- Moves eight pistons together in a pipette head. Any lean shows up as unequal volumes.
- Datum: pipette axis, y = 0 at the bar's top face, where a 4 mm pushrod stands on the axis.
- Pistons: 9 mm pitch, x ±4.5 to ±31.5. Heads 4.6 mm across and 1.5 mm thick, tops at y -2.4; stems 3 mm. They are laid in from the front, already in their cylinders.
- A sheet-steel spring clip then closes the front and presses the heads down. Its 1.7 mm tapping screws stand at x ±9 and ±27, y -4.2.
- Two fixed steel shafts, 2.5 mm, at x ±38.3, free from y -36.5 to 3.3.
- Stroke 18.5 mm down, with 0.4 mm of overrun at both ends; a rail lies at y -24.9 and ends at x ±35.8, short of the shafts.
- Room 4.4 mm in front of the axis and behind it.
- Drag up to 0.5 N a piston.
- Autoclaved at 121 °C. 10,000 a year.

The forces are small, so squareness decides the shape. Close guides on both shafts would jam, because a moulded bar won't hold 76.6 mm to a few hundredths. So the left shaft alone guides: a tube 20 mm long, cored and then reamed to 2.53 mm. Its play lets the bar lean by 0.03/20, or 0.10 mm at the farthest piston. On the right, an open fork 2.7 mm wide only stops the bar from swinging.

PEI is stiff, reams cleanly and stands the autoclave. The bar is 6 mm high, which just uses the travel above the rail.

Slots 3.25 mm wide, open to the front, take the stems, and chambers above them take the heads, so every piston drops in sideways and the mould needs no slides for them. Between the chambers, four posts 3.8 mm wide carry the clip's screws. A counterbored hole in the middle takes a screw up into the pushrod.

The model, in CadQuery:

```python
"""Pushbar. Its long guide runs greased on the left shaft and keeps it square; a fork on the right shaft keeps it from turning.

Here the bar's top face, the brief's y = 0, lies at y = -27.2."""

import math

import cadquery as cq

DRAFT = 0.6
CHANNELS, PITCH = 8, 9  # pitch 9 of a 96-well plate
CHANNEL_X = [PITCH * (i - (CHANNELS - 1) / 2) for i in range(CHANNELS)]
PILOT_D = 1.45
CLEAR_D = 2
COUNTERBORE_D = 3.5
STEM_D = 3
PISTON_HEAD = 1.5
PUSHBAR_Y, PUSHBAR_PLATE, PUSHBAR_HEIGHT, PUSHBAR_FRONT, PUSHBAR_BACK = -27.2, 1.6, 6, 2.4, 3.5
PISTON_Y, CLIP_SCREWS = -29.6, [(PITCH * k, -31.4) for k in (-3, -1, 1, 3)]  # every piston lies beside a screw
SHAFT_X = 38.3
GUIDE_D, GUIDE_BORE, GUIDE_TOP, GUIDE_LENGTH, FORK_WIDTH = 4.7, 2.53, -24.6, 20, 2.7


def block(x0, x1, y0, y1, z, height, taper=0):
    """A block on a rectangle at z, given by its edges; a positive taper narrows it away from z."""
    growth = -2 * abs(height) * math.tan(math.radians(taper))
    return (
        cq.Workplane("XY", origin=((x0 + x1) / 2, (y0 + y1) / 2, z))
        .rect(x1 - x0, y1 - y0)
        .workplane(offset=height)
        .rect(x1 - x0 + growth, y1 - y0 + growth)
        .loft(ruled=True)
    )


def round_bar(d, y0, y1, x=0):
    return cq.Workplane("XZ", origin=(x, y1, 0)).circle(d / 2).extrude(y1 - y0)


def screw_holes(places, depth):
    """Pilot holes from the front face, narrowing towards the back."""
    plane = cq.Plane(origin=(0, 0, PUSHBAR_FRONT + 1), xDir=(-1, 0, 0), normal=(0, 0, -1))
    return (
        cq.Workplane(plane)
        .pushPoints([(-x, y) for x, y in places])
        .circle(PILOT_D / 2)
        .extrude(depth + 1, taper=DRAFT)
    )


foot, roof, floor = PUSHBAR_Y - PUSHBAR_HEIGHT, PUSHBAR_Y - PUSHBAR_PLATE, PISTON_Y - PISTON_HEAD

part = block(-SHAFT_X, SHAFT_X + 1.5, foot, PUSHBAR_Y, 0, PUSHBAR_FRONT)
part = part.union(block(-SHAFT_X, SHAFT_X + 1.5, foot, PUSHBAR_Y, 0, -PUSHBAR_BACK, DRAFT))
part = part.union(round_bar(GUIDE_D, GUIDE_TOP - GUIDE_LENGTH, GUIDE_TOP, -SHAFT_X))
part = part.cut(round_bar(GUIDE_BORE, GUIDE_TOP - GUIDE_LENGTH, GUIDE_TOP, -SHAFT_X))

fork = (
    cq.Workplane("XZ", origin=(SHAFT_X + 1, PUSHBAR_Y, 0))
    .slot2D(3 + FORK_WIDTH, FORK_WIDTH)
    .extrude(PUSHBAR_HEIGHT)
)
part = part.cut(fork)

# chambers for the piston heads
walls = [CHANNEL_X[0] - 2.5]
for x, _ in CLIP_SCREWS:
    walls += [x - 3.8 / 2, x + 3.8 / 2]
walls.append(CHANNEL_X[-1] + 2.5)
for x0, x1 in zip(walls[::2], walls[1::2]):
    part = part.cut(block(x0, x1, floor, roof, -PUSHBAR_FRONT, 8, -DRAFT))

stems = (
    cq.Workplane("XZ", origin=(0, foot - 0.1 + 2.7, 0))
    .pushPoints([(x, 3) for x in CHANNEL_X])
    .slot2D(6 + STEM_D + 0.25, STEM_D + 0.25, 90)
    .extrude(2.7)
)
part = part.cut(stems)

# for the pushrod's screw
part = part.cut(round_bar(CLEAR_D, floor, PUSHBAR_Y)).cut(round_bar(COUNTERBORE_D, foot, roof))
part = part.cut(screw_holes(CLIP_SCREWS, 7))

result = part
```
